A 10 A signalling section, with one normally open and one normally closed contact, has to be enclosed on the side of a 73 mm wide contactor that may take up 85 mm. Measured out from the contactor's side wall, along it from the middle and up from the base joint, a slider of 7.4 × 7 mm runs 7 mm vertically, centred 4.1 mm out; four brass strips 7.6 × 1.5 mm, also centred there, have their tops at 44.3 and 12.8 mm, with screws at ±32.3 and ±40.5 mm that are pushed down by a screwdriver, and 4 mm wide necks from 25.7 to 28.7 mm. The side wall offers two 4 × 2.4 mm windows at ±16 mm, height 9, and two 2 × 3 mm holes at ±20 mm, height 3 to 6; the lid begins at 57 mm, and slide-in guards hook behind ±26 mm at both ends. It serves in a dry cabinet, 100,000 a year.

Slider, strips and guards all go in from one side, so the housing is a 2.4 mm side plate with all its ribs facing the contactor. That suits injection moulding with a straight pull. Glass-filled, flame-retardant polyamide gives stiff shelves and clips that still bend.

The strips slide into slots in the ribs, and the contactor's wall then shuts them in. Each neck sits in a shallower slot of a 2.4 mm wall, which catches one shoulder of the strip and holds it lengthways when a wire is pulled. Shelves under the strips run to 0.2 mm from the screw's threaded collar and take the screwdriver's push, which would otherwise bend the brass.

Two ribs guide the slider with 0.25 mm of play a side.

Two clips 1.3 mm thick snap behind the contactor's wall. Springing 0.6 mm over 11.75 mm strains them by 1.5 × 1.3 × 0.6 / 11.75² = 0.8%, which the material takes. Dowels beside them carry sideways load, and lugs reach 3 mm under the lid and into the base, so the edges can't gape.

CAD program (build123d, mm):

```python
"""Auxiliary housing. x = y = 0 is the contactor's middle; its side wall is at x = 36.5 and the base joint at z = 54."""

from build123d import *

DRAFT, WALL, PLAY = 0.6, 2.2, 0.3
BOTH = (-1, 1)
HALF_W = 36.5
WIDTH = 85
RIGHT = WIDTH - HALF_W
SPLIT = 54
LID_Z = 111
BODY_Y = 44
WING_Y = 28.5
SIDE_SLOTS, SIDE_SLOT_W = ((-16, 5), (0, 12), (16, 5)), 4  # place and height
AUX_X, GUARD_W, AUX_WALL_X, STEP_Z, GUARD_FOOT, GUARD_T = 40.6, 7.8, 46.1, 81.5, 57, 1.5
AUX_UPPER_Y = 38
AUX_LOWER_Y = 43.5
STRIP_RIB_Y, SLIDER_GUIDE_Z = 20, (70, 95)
CLIP_X, CLIP_W, CLIP_T, CLIP_BARB, DOWEL_Z = 34.35, 3.4, 1.3, 0.9, (57, 60)
NO_Y, NO_Z, NC_Y, NC_Z = 32.3, 98.3, 40.5, 66.8  # screw axis and top of the strip
STRIP_W = 7.6
STRIP_T = 1.5
STRIP_END = 3.6
NECK_W = 4
NECK_Y = (25.7, 28.7)
SLIDER_Y = 3.5
CONTROL_D = 3.5
COLLAR_D = CONTROL_D + STRIP_T
CATCH_Y = 17.5
CATCH_W = 5


def pm(half, about=0):
    return about - half, about + half


class Block(BasePartObject):
    """A moulded wall, rib or pocket. It narrows by the draft from the first to the second value along the pull."""

    def __init__(self, x, y, z, pull="z", r=0, mode=Mode.ADD):
        plane, u, v, span = {"x": (Plane.YZ, y, z, x), "y": (Plane.ZX, z, x, y), "z": (Plane.XY, x, y, z)}[pull]
        root = Face.make_rect(abs(u[1] - u[0]), abs(v[1] - v[0]))
        root = root.fillet_2d(r, root.vertices()) if r else root
        solid = Solid.extrude_taper(root, (0, 0, abs(span[1] - span[0])), DRAFT)
        place = Location((sum(u) / 2, sum(v) / 2, span[0]), (0 if span[1] > span[0] else 180, 0, 0))
        super().__init__(plane.location * place * solid, mode=mode)


def side_slots():
    return [Block((RIGHT, CLIP_X), pm(SIDE_SLOT_W / 2, y), (SPLIT + 3, SPLIT + 3 + height), "x", mode=Mode.PRIVATE) for y, height in SIDE_SLOTS]


rim, mouth = AUX_X + GUARD_W / 2 + 0.1, HALF_W + 0.1
upper, lower, wall = AUX_UPPER_Y, AUX_LOWER_Y, (NECK_Y[0] + PLAY, NECK_Y[1] - PLAY)
with BuildPart() as housing:
    with BuildSketch(Plane.YZ.offset(AUX_WALL_X)) as side:
        with BuildLine():
            Polyline((0, SPLIT), (lower, SPLIT), (lower, STEP_Z), (upper, STEP_Z), (upper, LID_Z), (0, LID_Z))
            mirror(about=Plane.YZ)
        make_face()
    extrude(amount=RIGHT - AUX_WALL_X)
    chamfer([e for e in housing.edges().group_by(Axis.X)[-1] if e.length < 40], 0.6)
    for s in BOTH:
        Block((AUX_WALL_X, rim), (s * wall[0], s * (NO_Y + STRIP_END)), (SPLIT, LID_Z), "x")
        Block((AUX_WALL_X, rim), (s * wall[0], s * lower), (SPLIT, STEP_Z), "x")
        Block((AUX_WALL_X, mouth), (s * (SLIDER_Y + 0.25), s * lower), (SPLIT, SPLIT + 1.8), "x")
        Block((AUX_WALL_X, mouth), (s * wall[0], s * wall[1]), (SPLIT + 1, LID_Z - GUARD_T - 0.1), "x")
        Block((AUX_WALL_X, mouth), pm(1, s * STRIP_RIB_Y), (SPLIT + 1, LID_Z - 6), "x")
        Block((AUX_WALL_X, CLIP_X), pm(1, s * STRIP_RIB_Y), DOWEL_Z, "x")  # dowel in the contactor's wall
        for y, z in ((NO_Y, NO_Z), (NC_Y, NC_Z)):  # shelves take the screwdriver's push
            Block((AUX_WALL_X, mouth), (s * (wall[0] + 0.5), s * (y - COLLAR_D / 2 - 0.2)), pm(1, z - STRIP_T - 1.05), "x")
        Block((AUX_WALL_X, mouth), pm(0.9, s * (SLIDER_Y + 1.15)), SLIDER_GUIDE_Z, "x")  # slider guides
        Block((AUX_WALL_X, rim), (s * (CATCH_Y + CATCH_W / 2 + 1), s * (WING_Y - WALL - 0.2)), (LID_Z - 3, LID_Z + 3), "x")  # lug under the lid
        Block((AUX_WALL_X, rim), (s * 30, s * (BODY_Y - 6.5)), (SPLIT - 3, SPLIT + 1), "x")  # lug in the base
        for z in (NO_Z, NC_Z):  # slots for the strips
            Block((mouth, AUX_X + NECK_W / 2 + 0.15), pm(2, s * sum(wall) / 2), pm(STRIP_T / 2 + 0.1, z - STRIP_T / 2), "x", mode=Mode.SUBTRACT)
            Block((mouth, AUX_X + STRIP_W / 2 + 0.15), pm(2, s * STRIP_RIB_Y), pm(STRIP_T / 2 + 0.1, z - STRIP_T / 2), "x", mode=Mode.SUBTRACT)
        for z in (STEP_Z - GUARD_T, GUARD_FOOT):
            Block((mouth, rim), pm(2, s * sum(wall) / 2), (z - 0.2, z + GUARD_T + 0.2), "x", mode=Mode.SUBTRACT)
    Block((AUX_WALL_X, rim), pm(1), (SLIDER_GUIDE_Z[0] + 1, LID_Z - 1), "x")  # the slider's back runs on this rib
    for y, height in SIDE_SLOTS[::2]:  # clips catch behind the contactor's wall; the slots free their barbs
        barb_z, tip = SPLIT + 3 + height - CLIP_BARB, CLIP_X - 2.2
        Block((AUX_WALL_X, tip), pm(CLIP_W / 2, y), (barb_z, barb_z + CLIP_BARB + CLIP_T), "x")
        with BuildSketch(Plane.XZ.offset(-y)):
            Polygon((tip, barb_z), (CLIP_X - 0.3, barb_z), (tip, barb_z + 1.1), align=None)
        extrude(amount=CLIP_W, both=True, mode=Mode.SUBTRACT)
    add(side_slots(), mode=Mode.SUBTRACT)

result = housing.part
```
